The drone carries a 1 kg instrument box, 76 mm wide and 50 mm high, strapped to a plywood floor. When the aircraft is thrown, the box tries to slide aft with about 33 N. I need a stop behind it.

Take the box's rear face and the floor's top as datum. The floor is 3 mm thick and has a slot on the centre line, 14.3 mm long fore and aft and 3.3 mm wide, centred 19 mm behind the box. A former stands 44 mm behind the box, and a tray hangs 85 mm above the floor. The box is lowered in from above and pushed back by hand, so nothing may catch it. It stays dry inside the hull; 3,000 a year.

A flat plate standing on edge, in line with the push, is stiff where it matters, so I laser-cut it from 3 mm plywood and glue it to the floor.

The front edge is upright and 40 mm high, which catches most of the box's 50 mm. The foot runs 38 mm aft and the back slopes down to 4 mm, since the bending falls towards the top.

A tab 14 mm long and 3 mm deep fills the floor's slot. If the box pushes right at the top, the moment is 33 × 40 = 1,320 N mm. The plate tips about its rear end, 19 mm from the tab's middle, so the tab is pulled with about 70 N. Its two glued sides have 84 mm², which gives 0.8 MPa, low for wood glue.

CAD program (build123d, mm):

```python
"""Payload stop. x runs aft, with the box's rear face at x = 523; y is the height over the floor's top."""

from build123d import *

PLY = 3
TAB_WIDTH = 14
STOP_Y = (523, 561)
STOP_HIGH = 40


def panel(xs, ys, radius=0):
    """A rectangle between those limits, as a sketch."""
    with BuildSketch() as sketch:
        with Locations((sum(xs) / 2, sum(ys) / 2)):
            Rectangle(abs(xs[1] - xs[0]), abs(ys[1] - ys[0]))
        if radius:
            fillet(sketch.vertices(), radius)
    return sketch.sketch


def about(centre, size):
    return centre - size / 2, centre + size / 2


with BuildPart() as part:
    with BuildSketch():
        Polygon((STOP_Y[0], 0), (STOP_Y[1], 0), (STOP_Y[1], 4), (STOP_Y[0] + 6, STOP_HIGH), (STOP_Y[0], STOP_HIGH), align=None)
        add(panel(about(sum(STOP_Y) / 2, TAB_WIDTH), (-PLY, 1)))
    extrude(amount=PLY, dir=(0, 0, 1))

result = part.part
```
